To change the electric screwdriver of an assembly robot, a fitter takes off this front half of the clamp round its barrel. The barrel is 31 mm across; the fixed half behind it is 49 mm wide and 20 mm high, ends 0.5 mm behind the barrel's axis, and has M4 threads 10 mm deep at 19.75 mm to each side, 5.25 mm above and below mid-height. Together the halves must hold 100 N along the barrel and 0.39 N m about it, indoors, in 300 machines a year.

The cap only has to press evenly and come off with one key. It is milled from 6061-T6 to the same 49 x 20 mm as the fixed half, with the 31 mm seat in its outline.

Its rear face stops 0.5 mm in front of the axis. With the fixed half's 0.5 mm that leaves a 1 mm gap, so the screws' force goes into the barrel and not into a closed joint. The 0.39 N m add 25 N round the barrel, so 103 N must be held. With friction of 0.15 on two sides, that needs about 103 / (2 x 0.15) = 343 N in all, or 86 N from each of four M4 screws, which is little.

The front lies 21 mm from the axis and leaves 5.5 mm of wall before the barrel. The heads are sunk 4.5 mm. That leaves 16 mm of metal under each, so the screws are long enough to stretch and stay tight.

CAD program (build123d, mm):

```python
"""Clamp cap."""

from build123d import *

CLEAR = {3: 3.4, 4: 4.5, 5: 5.5, 6: 6.6, 8: 9}
HEAD_BORE = {3: 6, 4: 7.5, 5: 9, 6: 10.5, 8: 14}


def grid(firsts, seconds):
    return [(a, b) for a in firsts for b in seconds]


def pair(half, middle=0):
    return (middle - half, middle + half)


BARREL_D, CLAMP_W, CLAMP_H, CLAMP_GAP, CAP_FRONT = 31, 49, 20, 1, -21
CAP_BOLTS = grid(pair(19.75), pair(5.25))


def normal(way):
    return Vector(*[(name == way[1]) * int(way[0] + "1") for name in "XYZ"])


def face(way, level, pattern):
    """Places on a face that looks toward way; the pattern gives the other two coordinates in the order x, y, z."""
    k = "XYZ".index(way[1])
    return [Plane((*p[:k], level, *p[k:]), z_dir=normal(way)).location for p in pattern]


def drill(places, d, depth):
    with Locations(*places):
        Cylinder(d / 2, depth, align=(Align.CENTER, Align.CENTER, Align.MAX), mode=Mode.SUBTRACT)


def counterbore(places, size, depth, sunk):
    drill(places, CLEAR[size], depth)
    drill(places, HEAD_BORE[size], sunk)


def outline(points, radius=0):
    """A closed outline; a third number at a corner is that corner's own radius."""
    corners = [p[:2] for p in points]
    turning = sum(a[0] * b[1] - a[1] * b[0] for a, b in zip(corners, corners[1:] + corners[:1]))
    with BuildSketch(mode=Mode.PRIVATE) as sketch:
        Polygon(*(corners if turning > 0 else corners[::-1]), align=None)
        for p in points:
            if r := p[2] if len(p) > 2 else radius:
                fillet(sketch.vertices().sort_by_distance((*p[:2], 0))[0], r)
    return sketch.sketch


def oblong(xs, ys, radius=0):
    return outline([(xs[0], ys[0]), (xs[1], ys[0]), (xs[1], ys[1]), (xs[0], ys[1])], radius)


def prism(axis, sketch, span, mode=Mode.ADD):
    """Extrudes a sketch along an axis; the sketch's x and y are the other two coordinates in the order x, y, z."""
    plane, along = {"X": Plane.YZ, "Y": Plane.XZ, "Z": Plane.XY}[axis], normal("+" + axis)
    extrude(Pos(along * min(span)) * (plane * sketch), abs(span[1] - span[0]), dir=along, mode=mode)


with BuildPart() as part:
    prism("Z", oblong(pair(CLAMP_W / 2), (CAP_FRONT, -CLAMP_GAP / 2)), pair(CLAMP_H / 2))
    drill(face("+Z", CLAMP_H / 2, [(0, 0)]), BARREL_D, CLAMP_H)
    counterbore(face("-Y", CAP_FRONT, CAP_BOLTS), 4, -CAP_FRONT, 4.5)

result = part.part
```
